A glass dome covers each forward camera of an underwater robot. Design the ring that keeps it in its seat and comes off again when the glass is scratched.

Datum: the seat's floor, on the dome's axis, z outward. The seat is 4 mm deep and threaded M51 × 0.75, with a relief over the lowest 1.2 mm. The dome is 40 mm across, with a flange 46 mm across and 2 mm thick that stands on the floor over an O-ring. On the flange lies a rubber washer, 46 mm outside and 40.6 mm inside, 1 mm thick; it should end up squeezed to 0.8 mm, however hard the fitter turns.

The camera has a wide view, so the ring may stand at most 1 mm above the seat's front. Water pressure pushes the glass inward; the ring holds only the washer's squeeze. Sea water, 120 a year.

The squeeze must not depend on the fitter's hand, so the ring stops on metal. Its skirt runs down to the seat's floor, and its lip hangs exactly 2.8 mm above it: 2 mm of glass plus 0.8 mm of rubber. The glass never takes the screwing force.

It is a ring with a fine thread, so it is turned and threaded from bar in aluminium 6061-T6 and hard anodised against the sea. The skirt's bore of 46.4 mm leaves 0.2 mm round the flange. The lip reaches in to 40.8 mm, covers nearly all of the washer, and is bevelled at 45° toward the front.

The ring is 4.8 mm high, so it stands 0.8 mm proud, inside the limit. That leaves no room for a hexagon or knurl. Two blind holes, 2 mm across and 1.2 mm deep, take a pin spanner instead.

CAD program (CadQuery, mm):

```python
"""Front retainer."""

import cadquery as cq

FRONT_DOME = (20, 10, 51)
PORT_DEPTH = 4
DOME_FLANGE = (3, 2)
DOME_PLAY = 0.2
CUSHION_GAP = 0.8
RING_PROUD = 0.8
SPANNER_HOLE = (2, 1.2)

LIP_Z = DOME_FLANGE[1] + CUSHION_GAP  # a retainer's lip over the seat's floor


def retainer_lip(dome, top):
    return [(dome[0] + 2, top), (dome[0] + 0.4, top - 1.6), (dome[0] + 0.4, LIP_Z)]


dome = FRONT_DOME

skirt, outer, top = dome[0] + DOME_FLANGE[0] + DOME_PLAY, dome[2] / 2, PORT_DEPTH + RING_PROUD
ring = (
    cq.Workplane("XZ")
    .polyline([(skirt, 0), (outer - 0.5, 0), (outer, 0.5), (outer, top - 0.5), (outer - 0.5, top), *retainer_lip(dome, top), (skirt, LIP_Z)])
    .close()
    .revolve(360, (0, 0), (0, 1))
    .faces(">Z")
    .workplane(origin=(0, 0, top))
    .pushPoints([(skirt, 0), (-skirt, 0)])
    .hole(*SPANNER_HOLE)
)

result = ring
```
